Under the lift's cradle hangs a steel tray with the cable junction box. Four of these parts hang it there.

Above is a cradle beam, 100 wide with a flat underside. Below is the tray, a 6 mm plate whose top lies 51 mm under the beam. Taking the post's centre as datum, the beam's edges are 50 away lengthwise, and the tray's nearest edges are 40 away sideways and 50 lengthwise. Both neighbours are weldable steel.

Tray, box and cables weigh about 35 kg together. Someone may knock the tray sideways with 500 N, and the lift starts and stops all day. The tray travels only a few millimetres above the deck when down, so it must hang level. 80 pieces a year.

Each post carries about 90 N, so strength hardly counts. What counts is that the tray hangs level and stays put when knocked.

I saw 60 × 60 × 4 square tube to 51 mm. The saw's square cut sets the height, and four equal pieces make the tray parallel to the cradle. A short wide tube stands by itself while it is welded, and its outline gives 230 mm of seam at each end.

A 500 N knock on one post is 500 × 51 = 25,500 N·mm at the upper weld. A 60 mm tube takes that at about 2 N/mm². The section stays 10 mm inside the tray's side edge and 20 mm inside the beam's, which leaves room for the fillets. S235 welds well and needs no drilling here.

The part in FreeCAD (millimetres):

```python
"""Tray post."""

import FreeCAD as App
import Part
from FreeCAD import Vector

CRADLE_Z = (317, 332)
CRADLE_TUBE = (100, 80, 6)
CRADLE_FOOT = CRADLE_Z[0] - CRADLE_TUBE[1]
TRAY_Z = (180, 186)
TRAY_POST = (60, 60, 4)


def tube_corner(wall):
    return 1.5 * wall


def rounded_bar(u, v, radius, span):
    """A solid bar along z, centred on the axis, with rounded corners."""
    bar = Part.makeBox(u, v, span[1] - span[0], Vector(-u / 2, -v / 2, span[0]))
    corners = [e for e in bar.Edges if abs(e.Vertexes[0].Z - e.Vertexes[-1].Z) > 0.001]
    return bar.makeFillet(radius, corners)


def box_tube(section, span):
    """A hollow section (EN 10210) along z; its sizes lie along x and y."""
    u, v, wall = section
    outer = rounded_bar(u, v, tube_corner(wall), span)
    inner = rounded_bar(u - 2 * wall, v - 2 * wall, tube_corner(wall) - wall, span)
    return outer.cut(inner)


result = box_tube(TRAY_POST, (0, CRADLE_FOOT - TRAY_Z[1]))
Part.show(result)
```
